Each brush has its gearmotor standing above it, face down, inside a can. Between the motor and the carrier plate goes the seat that I'd like from you.

Heights are above the carrier's top, on the brush axis:
- The brush bearing's outer ring, 24 mm, stands up to 7.5 mm. Hold it down and centre on it.
- A circlip above it turns in an 18.2 mm circle, and the hub ends at 10 mm.
- The motor is 37 mm across, with a 12 mm boss 3 mm high on its face and M3 threads 6 mm deep on a 31 mm circle. Its shaft must line up with the hub.
- Three M3 × 25 screws come up through the 6 mm carrier.
- The can has a 44 mm bore. A band 12 mm wide squeezes its lower end from 1.5 to 13.5 mm up.

200 a year.

Bearing, motor and can must share one axis, so the seat is a turned ring with all three diameters in it.

A 24.01 mm bore from below slips over the bearing. It is 7.6 mm deep for a ring that stands 7.5 mm high, so the seat lands on the carrier and the bearing keeps only 0.1 mm of play. A 20.5 mm hole lets the circlip turn.

The motor's face rests 13.5 mm up. Its boss then ends at 10.5, which is 0.5 mm above the hub, and the M3 × 25 screws enter its threads by 5.5 mm. A 37.1 mm bore above that face centres the motor over 6.5 mm of its length.

The outside is 43.94 mm, an easy slide for the can. The 20 mm height backs the can's skirt under the whole band. In 6061 the thinnest walls, between the screw holes and the bearing, are 1.8 mm.

CAD program (OpenSCAD, mm):

```openscad
// Motor seat. It holds the brush's bearing down on the carrier. The can slides over it, and the band clamp closes the can's slit skirt..

$fn = 96;

clear_m3 = 3.4;
bearing_3901 = [12, 24, 10];
bearing_slip = 0.01;
lead_in = 0.5;
axle_play = 0.1;
carrier_z = 18;
carrier_t = 6;
carrier_top = carrier_z + carrier_t;
can_d = 48;
can_wall = 2;
seat_h = 20;
seat_floor = 13.5;
seat_hole = 20.5;
brush_motor_d = 37;
brush_motor_circle = 31;
bearing_sunk = 2.5;
brush_bearing_z = carrier_top - bearing_sunk;
brush_seat_d = bearing_3901[1] + bearing_slip;
circlip_z = brush_bearing_z + bearing_3901[2];

d = can_d - 2 * can_wall - 0.06;
depth = circlip_z - carrier_top + axle_play;
eps = 0.01;

module seat_profile() {
    outer_r = d / 2;
    motor_r = (brush_motor_d + 0.1) / 2;
    bearing_r = brush_seat_d / 2;
    polygon([
        [seat_hole / 2, depth],
        [bearing_r, depth],
        [bearing_r, lead_in],
        [bearing_r + lead_in, 0],
        [outer_r, 0],
        [outer_r, seat_h - lead_in],
        [outer_r - lead_in, seat_h],
        [motor_r + lead_in, seat_h],
        [motor_r, seat_h - lead_in],
        [motor_r, seat_floor],
        [seat_hole / 2, seat_floor]
    ]);
}

module seat() {
    difference() {
        rotate_extrude() seat_profile();
        for (k = [0 : 2])
            rotate([0, 0, 120 * k])
                translate([brush_motor_circle / 2, 0, -eps])
                    cylinder(d = clear_m3, h = seat_floor + 2 * eps);
    }
}

seat();
```
